The free end of a tilting cradle turns in a tail support. This part joins the cradle's arm to the bearings there. Distances run outward from the arm's end face.

- Arm: a Ø30 bore 6 mm deep, eight M6 threads on Ø54, and outside them a 68 × 2 O-ring in the end face, which seals on this part against coolant.
- Lip seal 80 × 100 × 7, from 2.5 to 9.5 mm.
- Two angular contact bearings, 70 × 90 × 10 each, back to back from 12 to 32 mm. Their inner rings must be clamped endwise without crushing the preload.
- A flat retainer, Ø76, closes the outer end; the arm's screws pass through it.
- Load: about 2 kN across the axis. No drive torque.
- It tilts ±120° at up to 200 rpm, with coolant at the seal.
- 200 a year.

A short stub does all of it, so the choice is which surfaces must agree. Spigot, seal land and bearing seat are ground in one holding, so the cradle turns on the bearings' axis.

- Material is 42CrMo4 bar: the Ø80 seal land is hardened, as chips under the lip would score soft steel.
- The spigot, Ø30 and 5 long, centres the part in the arm. The Ø80 body is 12 long and makes the bearings' shoulder; the Ø70 seat follows.
- The seat's end is ground 0.01 under the measured bearing pair. The retainer therefore nips the inner rings first and then seats on the spindle, so the screws' full force doesn't go through the bearings.
- Eight 6.6 holes run right through, so one set of screws holds retainer, spindle and arm together. They leave 4.7 of wall under the bearing seat.
- It has a Ø20 bore.

CAD program (CadQuery, mm):

```python
"""Tail spindle."""

import cadquery as cq

CLEARANCE = {3: 3.4, 4: 4.5, 5: 5.5, 6: 6.6, 8: 9, 10: 11, 12: 13.5}
FIT = 0.02  # off the radius of a spigot; coated and sliding ones lose more
BREAK, LEAD = 0.5, 1  # edge break, lead-in chamfer

TAIL_BOSS_X = -164
TAIL_BOSS_L = 20
TAIL_X = -186
TAIL_RING_T = 9.8
SMALL_SEAL = (80, 100, 7)
TAIL_BEARING = (70, 90, 10)
TAIL_FLOAT = 0.2
TAIL_SPIGOT_R = 15
TAIL_SPIGOT_L = 5
TAIL_BORE_R = 10
TAIL_NIP = 0.01  # the bearings stand back to back; the spindle's end is ground this far under the measured pair, so that the retainer nips them and seats on the spindle
TAIL_BEARING_Z = TAIL_RING_T + TAIL_FLOAT
RETAINER_Z = TAIL_BEARING_Z + 2 * TAIL_BEARING[2]
TAIL_NOSE_Z = TAIL_X - TAIL_BOSS_X + TAIL_BOSS_L
TAIL_BOLTS = (6, 54, 8)  # tail spindle screws: size, pitch circle, count

TAIL_SEAT_Z = TAIL_BEARING_Z - TAIL_NOSE_Z
TAIL_SPINDLE_L = RETAINER_Z - TAIL_NOSE_Z - TAIL_NIP

spigot_r = TAIL_SPIGOT_R - FIT
seal_r = SMALL_SEAL[0] / 2
bearing_r = TAIL_BEARING[0] / 2

# The half section: (radius, z)
TAIL_SPINDLE = [
    (TAIL_BORE_R, -TAIL_SPIGOT_L + BREAK),
    (TAIL_BORE_R + BREAK, -TAIL_SPIGOT_L),
    (spigot_r - BREAK, -TAIL_SPIGOT_L),
    (spigot_r, -TAIL_SPIGOT_L + BREAK),
    (spigot_r, 0),
    (seal_r - BREAK, 0),
    (seal_r, BREAK),
    (seal_r, TAIL_SEAT_Z - LEAD),
    (seal_r - LEAD, TAIL_SEAT_Z),
    (bearing_r, TAIL_SEAT_Z),
    (bearing_r, TAIL_SPINDLE_L - LEAD),
    (bearing_r - LEAD, TAIL_SPINDLE_L),
    (TAIL_BORE_R + BREAK, TAIL_SPINDLE_L),
    (TAIL_BORE_R, TAIL_SPINDLE_L - BREAK),
]

m, pcd, count = TAIL_BOLTS

result = (
    cq.Workplane("XZ")
    .polyline(TAIL_SPINDLE)
    .close()
    .revolve(360, (0, 0, 0), (0, 1, 0))
    .faces(">Z")
    .workplane(origin=(0, 0, 0))
    .polarArray(pcd / 2, 0, 360, count)
    .hole(CLEARANCE[m])
)
```
